Hired drones tip over on gravel, and this part takes the knocks at the end of each arm. It goes round two plates of the same outline, each 2 mm thick and 10 mm apart; from the motor's axis, x outward, their edges are 17.4 mm either side at the axis, widen to corners of 4 mm radius about (16, ±16), and dip to x = 17.9 at the middle of the end, while two screw heads, 5.7 mm across and 1.65 mm high, hang under the lower plate at those corner centres. The ground is 9.6 mm below the lower plate, the motor's screws are reached from underneath once this part is off, which must need no tool, and 1,200 a year are fitted, plus spares.

A part that is meant to be hit, pulled off and pushed back should be rubbery and tough, so it is TPU. The yearly number, with spares on top, carries a simple injection mould.

The shape is a cup open toward the body, with a 1.8 mm wall and a 2 mm floor. The wall rises 18 mm, which puts its rim 2 mm above the upper plate, so the outer ends of both plates are covered. The floor shields most of the screw opening from below. Two 6.2 mm holes let the screw heads sink into the floor, which can then lie flat on the plate.

A bead 11 mm long on each side wall reaches 0.6 mm over the lower plate. Its steep upper ramp helps it on, and its 45 degree underside lets go under a firm pull.

The walls have 0.5 degree of draft, and the soft beads strip off the core.

The part in CadQuery (millimetres):

```python
"""Bumper."""

import math
import cadquery as cq

MOTOR_T = 2
TIP_GAP = 10
MOTOR_PLATE = [(-30, 0, 2), (-25.2, 16.8, 2), (-11, 15.6, 90), (21.3, 21, 4), (16.2, 0, 60)]
CORNER_POST = (16, 16)
BUMPER_WALL, BUMPER_PLAY, BUMPER_LIP, BUMPER_FROM = 1.8, 0.1, 2, -3.8
BUMPER_FLOOR, BUMPER_HOLE = 2, 6.2  # the floor, and its holes round the corner screws' heads
BEAD, BEAD_L, BEAD_LAND, BEAD_LEAD = 0.7, 11, 0.3, 30  # snaps over the lower motor plate, and lets go at 45 degrees
BUMPER_H = BUMPER_FLOOR + TIP_GAP + 2 * MOTOR_T + BUMPER_LIP
BUMPER_DRAFT = 0.5
TIP_POSTS = [CORNER_POST, (CORNER_POST[0], -CORNER_POST[1])]


def rounded(corners):
    """A polygon whose corners are (x, y, radius)."""
    points = [cq.Vector(x, y) for x, y, _ in corners]
    face = cq.Face.makeFromWires(cq.Wire.makePolygon(points, close=True))
    for point, (_, _, radius) in zip(points, corners):
        corner = min(face.Vertices(), key=lambda v: (v.Center() - point).Length)
        face = face.fillet2D(radius, [corner])
    return face.outerWire()


def motor_outline():
    """The whole outline from one half, whose first and last corner lie on the line of symmetry."""
    return rounded([(x, -y, r) for x, y, r in MOTOR_PLATE] + MOTOR_PLATE[-2:0:-1])


def bumper_form(grow, floor):
    """The motor plate, grown and drafted, from floor up to the bumper's rim."""
    return (
        cq.Workplane(obj=motor_outline())
        .toPending()
        .offset2D(grow)
        .extrude(BUMPER_H - floor, taper=-BUMPER_DRAFT)
        .translate((0, 0, floor))
    )


def outer_end():
    """The space on the motor plate's outer end, from a leaning plane outwards."""
    lean = math.radians(2 * BUMPER_DRAFT)
    plane = cq.Plane((BUMPER_FROM, 0, BUMPER_H / 2), xDir=(0, 1, 0), normal=(math.cos(lean), 0, math.sin(lean)))
    return cq.Workplane(plane).rect(100, 100).extrude(100)


def bumper_beads():
    """A ramped bead in each side wall, just above the lower motor plate."""
    start, end = (cq.Vector(x, y) for x, y, _ in MOTOR_PLATE[2:4])
    along = (end - start).normalized()
    middle = start + along * ((CORNER_POST[0] / 2 - start.x) / along.x) + cq.Vector(0, 0, BUMPER_FLOOR + MOTOR_T)
    root, crest = -BUMPER_WALL / 2, BEAD - BUMPER_PLAY
    rise = crest + BUMPER_PLAY
    return (
        cq.Workplane(cq.Plane(middle, xDir=(along.y, -along.x, 0), normal=along * -1))
        .polyline([
            (root, root + BUMPER_PLAY),
            (crest, rise),
            (crest, rise + BEAD_LAND),
            (root, rise + BEAD_LAND + (crest - root) / math.tan(math.radians(BEAD_LEAD))),
        ])
        .close()
        .extrude(BEAD_L / 2, both=True)
        .mirror("XZ", union=True)
    )


def make_bumper():
    """Stands on its floor, round the motor's axis. It pushes on from below and pulls off by hand."""
    holes = cq.Workplane("XY").pushPoints(TIP_POSTS).circle(BUMPER_HOLE / 2).extrude(BUMPER_FLOOR)
    return (
        bumper_form(BUMPER_PLAY + BUMPER_WALL, 0)
        .cut(bumper_form(BUMPER_PLAY, BUMPER_FLOOR))
        .intersect(outer_end())
        .union(bumper_beads())
        .cut(holes)
    )


result = make_bumper()
```
